Under the nose and tail rotors of a spraying drone, this upright stem holds a fork with two nozzles. From its top end, it enters a fitting with a 19.3 mm bore, 24 mm deep; the fork's bore, also 19.3 mm, has its seat 142 mm down and is 23 mm deep; both fittings have fore-and-aft cross holes 12 mm from the stem's ends, and a clip for a hose fitting grips the stem 72 mm down. Crop may catch a nozzle tip, 286 mm below the top end, with 50 N from any side, pesticide and fertiliser wet it daily, and 600 are needed a year.

A round tube suits a load that can come from any side. Stock 19.05 mm tube in 6061-T6 fits both bores, and a 1.2 mm wall is enough: 50 N at 262 mm below the upper fitting's mouth makes 13 N m, which on 283 mm³ gives 46 MPa.

It is sawn to 142 mm, so both ends meet their seats. One 2.3 mm hole goes through both walls 12 mm from each end, drilled in a jig, and takes 2.9 mm tapping screws from either side. Both holes lie inside the fittings, away from the most bent section. Anodising protects it from the chemicals.

The model, in CadQuery:

```python
"""Short stem."""

import cadquery as cq

PILOT = {3: 2.5, 4: 3.3, 5: 4.2, 6: 5, 2.9: 2.3, 4.2: 3.3}  # tap drills, and pilots of tapping screws
STEM_D, STEM_WALL = 19.05, 1.2
STEM_L = {"centre": 142, "side": 177}
DROP_SCREW_IN = 12

d = STEM_D
wall = STEM_WALL
z0 = -STEM_L["centre"]
z1 = 0

holes = (
    cq.Workplane("YZ")
    .pushPoints([(0, z1 - DROP_SCREW_IN), (0, z0 + DROP_SCREW_IN)])
    .circle(PILOT[2.9] / 2)
    .extrude(d, both=True)
)

result = (
    cq.Workplane("XY", origin=(0, 0, z0))
    .circle(d / 2)
    .circle(d / 2 - wall)
    .extrude(z1 - z0)
    .cut(holes)
)
```
